The fixed part of a small outrunner motor joins stator, bearings and aircraft arm. Datum: the arm's top face on the shaft axis, z up.

- Arm: four M3 screws, evenly spaced, come up on a 19 mm circle and stand 3 mm above the face.
- Two bearings, 4 x 9 x 4 mm, carry a 4 mm shaft. The upper one ends at z = 11.5, the lower one starts at z = 0.5.
- The stator has an 11 mm bore and lies from z = 6.5 to 13.5. It is bonded on. Its windings and their links hang down to z = 4.4.
- The rotor's rim, 30.5 mm across, turns from z = 5.5 upward.
- Three wires come in at arm level.
- The propeller pulls up with 13 N, which reaches the lower bearing from below. Peak torque is 0.19 N m at 18,000 rpm.
- Quantity: 8,000 a year.

Bearing seats and stator seat must share one axis, so this is a turned piece, in 6061-T6 aluminium, with the feet milled afterwards.

The tube is 10.94 mm outside, which leaves 0.03 mm a side for the bond. Torque loads that bond with 0.19 / 0.00547 = 35 N on some 160 mm², or 0.2 MPa. A shoulder of 13 mm sets the stator's height. Inside, both seats are bored 8.99 mm for a press fit. Between them a land of 7.8 mm bore, 3 mm long, stops both outer rings; the lower one pushes up against it and so passes on the thrust.

The foot is a cross of four arms, each 6.4 mm wide and 3.5 mm thick. That gives each screw 3 mm of thread and stays 0.9 mm under the winding links. The wires come in between two feet. Fillets of 2.2 mm join the feet to the hub.

The model, in CadQuery:

```python
"""Motor base. A cross of four feet under the bearing tube; the leads come in between two feet."""

import math
import cadquery as cq

MOTOR_PCD = 19  # standard foot: four M3 on 19
FOOT_T, FOOT_W, FOOT_HUB = 3.5, 6.4, 13
BEARING_W = 4
LOWER_BEARING, TUBE_TOP, LAND_D, BEARING_SEAT = 0.5, 11.5, 7.8, 8.99  # the seats are N7
STATOR_BORE = 11
STATOR_Z = 6.5
GLUE = 0.03
LEAD_IN = 0.3


def revolved(profile):
    """Turns a profile of (radius, z) about z."""
    return cq.Workplane("XZ").polyline(profile).close().revolve(360, (0, 0, 0), (0, 1, 0))


bore, seat, c = BEARING_SEAT / 2, TUBE_TOP - BEARING_W, LEAD_IN

foot = cq.Workplane("XY").circle(FOOT_HUB / 2 + 0.5).extrude(FOOT_T)
for heading in (0, 90):
    foot = foot.union(cq.Workplane("XY").slot2D(MOTOR_PCD + FOOT_W, FOOT_W, heading).extrude(FOOT_T))
foot = (
    foot.edges("|Z")
    .filter(lambda e: math.hypot(e.Center().x, e.Center().y) < FOOT_HUB / 2 + 1)
    .fillet(2.2)
    .faces(">Z").workplane(origin=(0, 0, 0))
    .polarArray(MOTOR_PCD / 2, 0, 360, 4)
    .hole(3)
    .rotate((0, 0, 0), (0, 0, 1), 45)
)

tube = revolved([(0, FOOT_T), (FOOT_HUB / 2, FOOT_T), (FOOT_HUB / 2, STATOR_Z), (STATOR_BORE / 2 - GLUE, STATOR_Z),
                 (STATOR_BORE / 2 - GLUE, TUBE_TOP - c), (STATOR_BORE / 2 - GLUE - c, TUBE_TOP), (0, TUBE_TOP)])
bearings = revolved([(0, 0), (bore + c, 0), (bore, c), (bore, LOWER_BEARING + BEARING_W), (LAND_D / 2, LOWER_BEARING + BEARING_W),
                     (LAND_D / 2, seat), (bore, seat), (bore, TUBE_TOP - c), (bore + c, TUBE_TOP), (0, TUBE_TOP)])

result = foot.union(tube).cut(bearings)
```
